We need the soft face of the head pad that sits under the band of a pair of ear muffs. It rests on the crown of the head and carries up to 220 g all day, in sweat and rain.

Take the pad's seam as datum. Seen from the front, it is an arc of 78.5 mm radius, 51° to each side of the top, followed by straight runs sloping down at 51°. A PVC film base closes the pad along this line. The base is 43 mm wide, ends 33.5 mm down each straight run, and has corners of 15.5 mm radius. The cover must join it all round and hold a foam filling.

The band flexes every time the muffs are put on, and the pad has to follow. Keep within 12 mm below the seam. 300,000 a year.

A soft, wipeable shell in a deep shape suits PVC film, vacuum formed from 0.5 mm sheet. A die shaped to the arch then trims the whole edge from above, as a router would snag such soft film.

A plain pad 9 mm thick would resist bending, so the face is divided into twelve blocks. They are 9.2 mm deep at the crown, with grooves 2.2 mm deep between them. The face is 32 mm wide, to spread the weight.

The film has to come off its tool in one straight pull. The block sides therefore slope 22°, and the outermost grooves open wider where the arch is steep. Rounded block edges keep the film from thinning at corners.

A flat flange runs all round to the base's outline, for a high-frequency weld. Beyond the last blocks, low tabs 3.5 mm thick finish the pad.

Welded all round, the pad would trap its air and not give freely. Dents in the film would not let it out, so a hot needle pierces a 1.2 mm hole in each side of both end blocks. A cold needle would let the soft film close up again. The holes are nearly 5 mm above the face, where the head can't cover them.

The model, in FreeCAD:

```python
"""Pad cover. The origin is the centre of the seam's arc, 78.5 mm below its top; z is up."""

import math
import FreeCAD as App
import Part
from FreeCAD import Vector

CROWN_R = 81
CROWN_ANGLE = 51
CROWN_T = 4
FILM, SEAM_W = 0.3, 1.5
BASE_T = 0.5
SEAM_R = CROWN_R - CROWN_T / 2 - BASE_T
PAD_W, PAD_FACE_W, TAB_W = 40, 32, 34
PAD_T, PAD_SLOPE, END_BLOCK_T = 9.2, 22, (9, 7.7)
BLOCKS, BLOCK_R = 10, 3.5  # on the crown arc; one longer block follows on each flank
GROOVE_W, GROOVE_DEPTH, GROOVE_R = 4, 2.2, 1.6
END_BLOCK_RUN = 22
TAB_RUN = 32
TAB_T, TAB_R = 3.5, 14
PRICK_D, PRICK_RUN, PRICK_DEPTH = 1.2, 10, 3.5  # a needle's hole in each side of both end blocks


def tan(angle):
    return math.tan(math.radians(angle))


def on_flank(radius, run):
    """The point (x, z) at the end of the crown arc, and then a run down its tangent."""
    sin, cos = math.sin(math.radians(CROWN_ANGLE)), math.cos(math.radians(CROWN_ANGLE))
    return run * cos + radius * sin, radius * cos - run * sin


FLANK_X, FLANK_Z = on_flank(SEAM_R, 0)
FLANK_PLANE = App.Placement(  # x down the flank, z out of the pad
    Vector(FLANK_X, 0, FLANK_Z), App.Rotation(Vector(0, 1, 0), CROWN_ANGLE)
)
PAD_CORNER, PAD_TIP = on_flank(SEAM_R, TAB_RUN - TAB_R), on_flank(SEAM_R, TAB_RUN + SEAM_W)


def arch_layer(low, high):
    """A square-ended layer between two heights above the seam, over the crown and down both flanks; larger than the pad."""
    run = TAB_RUN + 10
    inner, outer = SEAM_R + low, SEAM_R + high
    right = [
        Vector(x, -PAD_W, z)
        for x, z in (on_flank(outer, run), on_flank(outer, 0), on_flank(inner, 0), on_flank(inner, run))
    ]
    left = [Vector(-p.x, p.y, p.z) for p in right]
    outline = [
        Part.LineSegment(right[0], right[1]),
        Part.Arc(right[1], Vector(0, -PAD_W, outer), left[1]),
        Part.LineSegment(left[1], left[0]),
        Part.LineSegment(left[0], left[3]),
        Part.LineSegment(left[3], left[2]),
        Part.Arc(left[2], Vector(0, -PAD_W, inner), right[2]),
        Part.LineSegment(right[2], right[3]),
        Part.LineSegment(right[3], right[0]),
    ]
    wire = Part.Wire([curve.toShape() for curve in outline])
    return Part.Face(wire).extrude(Vector(0, 2 * PAD_W, 0))


def rounded_polygon(points, radii):
    """A closed wire around the points, each corner rounded to its radius; 0 leaves it sharp."""
    corners = []  # start, middle and end of each arc
    for k, (point, radius) in enumerate(zip(points, radii)):
        back = (points[k - 1] - point).normalize()
        ahead = (points[k + 1 - len(points)] - point).normalize()
        half_angle = back.getAngle(ahead) / 2
        reach = radius / math.tan(half_angle)
        middle = point + (back + ahead).normalize() * (radius / math.sin(half_angle) - radius)
        corners.append((point + back * reach, middle, point + ahead * reach))
    edges = []
    for k, (start, middle, end) in enumerate(corners):
        edges.append(Part.LineSegment(corners[k - 1][2], start).toShape())
        if radii[k] > 0:
            edges.append(Part.Arc(start, middle, end).toShape())
    return Part.Wire(edges)


def pad_section(angle, run, thickness, inset):
    """Across the pad at a place on the arch, where it is so thick; it stands 1 past the seam."""
    half = PAD_FACE_W / 2 - inset
    wide = half + (thickness + 1) * tan(PAD_SLOPE)
    top, bottom = SEAM_R + 1, SEAM_R + inset - thickness
    outline = rounded_polygon(
        [Vector(run, wide, top), Vector(run, -wide, top), Vector(run, -half, bottom), Vector(run, half, bottom)],
        [0, 0, BLOCK_R - inset, BLOCK_R - inset],
    )
    return outline.rotated(Vector(0, 0, 0), Vector(0, 1, 0), angle)


def pad_blocks(inset):
    """Twelve blocks and two tabs, so far inside the cover's face."""
    pitch, degrees_a_mm = 2 * CROWN_ANGLE / BLOCKS, math.degrees(1 / (SEAM_R - PAD_T))
    stations = []  # angle, run, thickness
    for angle in (k * pitch for k in range(BLOCKS // 2 + 1)):
        # a groove opens wider with the slope, so that the cover comes off its tool
        wall = max(GROOVE_W / 2, GROOVE_DEPTH * tan(angle + 5))
        stations += [
            (angle - GROOVE_W / 2 * degrees_a_mm, 0, PAD_T),
            (angle, 0, PAD_T - GROOVE_DEPTH),
            (angle + wall * degrees_a_mm, 0, PAD_T),
        ]
    end = END_BLOCK_RUN - inset
    stations = stations[1:-1] + [
        (CROWN_ANGLE, run, thickness)
        for run, thickness in zip((wall, end - GROOVE_W, end), (*END_BLOCK_T, TAB_T - 1))
    ]
    sections = [pad_section(*station, inset) for station in stations]
    blocks = Part.makeLoft(sections, True, True)
    # an even top, still past the seam, where the fillets run out
    blocks = blocks.cut(arch_layer(BASE_T, CROWN_T)).Solids[0]

    brinks = [
        e.CenterOfMass
        for section, station in zip(sections, stations)
        if station[2] > PAD_T - GROOVE_DEPTH
        for e in section.Edges
        if isinstance(e.Curve, Part.Circle)
    ]
    edges = [min(blocks.Edges, key=lambda e: e.CenterOfMass.distanceToPoint(point)) for point in brinks]
    blocks = blocks.makeFillet(GROOVE_R - inset, edges)

    length, width, corner = 2 * TAB_R + 3, TAB_W - 2 * inset, TAB_R - inset
    depth = 1 + TAB_T - inset
    draft = depth * tan(PAD_SLOPE)
    middle = TAB_RUN - inset - length / 2
    outlines = []
    for shrink, z in ((draft, 1 - depth), (0, 1)):
        x, y = length / 2 - shrink, width / 2 - shrink
        outlines.append(
            rounded_polygon(
                [
                    Vector(middle - x, -y, z),
                    Vector(middle + x, -y, z),
                    Vector(middle + x, y, z),
                    Vector(middle - x, y, z),
                ],
                [corner - shrink] * 4,
            )
        )
    tab = Part.makeLoft(outlines, True, True)
    floor = min(tab.Faces, key=lambda f: f.CenterOfMass.z)
    tab = tab.makeFillet(GROOVE_R - inset, floor.Edges)
    tab.Placement = FLANK_PLANE
    blocks = blocks.fuse(tab)

    return blocks.fuse(blocks.mirror(Vector(0, 0, 0), Vector(1, 0, 0)))


# the flange is trimmed from above, to the outline of the base
corner_x, corner_y = PAD_CORNER[0], PAD_W / 2 - TAB_R
round_x, round_y = PAD_TIP[0] - PAD_CORNER[0], TAB_R + SEAM_W
arcs = []
for k, (end, side) in enumerate([(-1, 1), (-1, -1), (1, -1), (1, 1)]):
    centre = Vector(end * corner_x, side * corner_y, 0)
    ellipse = Part.Ellipse(centre + Vector(0, round_y, 0), centre - Vector(round_x, 0, 0), centre)
    arcs.append(Part.ArcOfEllipse(ellipse, k * math.pi / 2, (k + 1) * math.pi / 2))
outline = []
for k, arc in enumerate(arcs):
    outline += [Part.LineSegment(arcs[k - 1].EndPoint, arc.StartPoint), arc]
outline = Part.Wire([curve.toShape() for curve in outline])
flange = arch_layer(-FILM, 0).common(Part.Face(outline).extrude(Vector(0, 0, CROWN_R)))

cover = flange.fuse(pad_blocks(0).cut(arch_layer(-FILM / 2, CROWN_T))).cut(pad_blocks(FILM))

# a hot needle pierces both sides of each end block, so that the welded pad can breathe
prick_x, prick_z = on_flank(SEAM_R - PRICK_DEPTH, PRICK_RUN)
for x in (prick_x, -prick_x):
    cover = cover.cut(Part.makeCylinder(PRICK_D / 2, PAD_W, Vector(x, -PAD_W / 2, prick_z), Vector(0, 1, 0)))

result = cover
Part.show(result)
```
